- Shaft of a small outrunner motor that drives a propeller directly at up to 21,500 rpm.
- Datum: underside of the motor's foot, z up.
- Two 685 bearings, bore 5 mm, at z 0.7–5.7 and 8.7–13.7. The shaft must slide in them, so that they can be preloaded and the rotor withdrawn.
- Preload: an O-ring 5 × 1, squeezed to 0.75 mm on top of the upper bearing.
- Rotor cap: bore Ø5.5, z 15.45 to 20.5, pressed on from above.
- Propeller: bore Ø5.05, hub z 20.5 to 28, then an M5 flanged nut 6.8 mm high.
- At the foot, an M3 × 6 screw with a 0.5 mm washer holds the shaft down against 28 N of thrust.
- Peak torque 0.3 N m, passed to the propeller by the nut's clamping.
- 40,000 a year.

Bearings and rotor cap both need a hard, round seat, so the shaft is 420 stainless: turned and threaded soft, hardened, then ground on the journal and the cap's seat.

The journal is 4.99 mm, which slides in the inner rings. Above it a collar, Ø7.6 × 1 mm, presses on the O-ring and gives the cap a shoulder. The cap's seat is 5.53 mm for a 0.03 mm press. It is larger than the M5 stud, so the stud passes through the cap's bore without touching it.

The thread starts at z 25, 3 mm below the top of the hub, so the nut can always clamp. Driving 0.3 N m by friction at a mean radius of 4.4 mm takes about 0.3 / (0.2 × 0.0044) = 340 N.

The foot is drilled 2.5 mm × 10 deep and tapped M3 for 7 mm; the screw uses 5.5 mm. The stud has a matching plain bore. Between them 15 mm stays solid, under the press fit.

The model, in FreeCAD:

```python
"""Motor shaft."""

import FreeCAD as App
import Part
from FreeCAD import Vector

M3 = 3
TUBE_TOP = 13.7
BEARING_W = 5
JOURNAL_PLAY = 0.01
Z_BEARINGS = (0.7, TUBE_TOP - BEARING_W)
O_RING_ROOM = 0.75
COLLAR_D = 7.6
COLLAR_T = 1
Z_COLLAR = TUBE_TOP + O_RING_ROOM
Z_CAP = Z_COLLAR + COLLAR_T
Z_PROP = 20.5
SHAFT_D = 5
SHAFT_TOP = 35.8
SHAFT_BORE = 2.5
SHAFT_DRILL = 10
SHAFT_TAP = 7
CAP_BORE, SHAFT_PRESS = 5.5, 0.03  # wider than the propeller's stud, which passes through it first
EDGE = 0.3  # lead-in chamfer


def turned_part(profile):
    """A solid of revolution about z through (radius, z) points."""
    points = [Vector(radius, 0, z) for radius, z in profile]
    face = Part.Face(Part.makePolygon(points + points[:1]))
    return face.revolve(Vector(0, 0, 0), Vector(0, 0, 1), 360)


r, journal, seat, foot = SHAFT_D / 2, (SHAFT_D - JOURNAL_PLAY) / 2, (CAP_BORE + SHAFT_PRESS) / 2, Z_BEARINGS[0]
shaft = turned_part([(0, foot), (journal - EDGE, foot), (journal, foot + EDGE), (journal, Z_COLLAR), (COLLAR_D / 2, Z_COLLAR), (COLLAR_D / 2, Z_CAP), (seat, Z_CAP),
                     (seat, Z_PROP - 2 * EDGE), (r, Z_PROP), (r, SHAFT_TOP - 0.5), (r - 0.5, SHAFT_TOP), (0, SHAFT_TOP)])
shaft = shaft.cut(Part.makeCylinder(M3 / 2, SHAFT_TAP, Vector(0, 0, foot)))
shaft = shaft.cut(Part.makeCylinder(SHAFT_BORE / 2, SHAFT_DRILL, Vector(0, 0, foot)))
shaft = shaft.cut(Part.makeCylinder(SHAFT_BORE / 2, SHAFT_DRILL, Vector(0, 0, SHAFT_TOP - SHAFT_DRILL)))

result = shaft.removeSplitter()
Part.show(result)
```
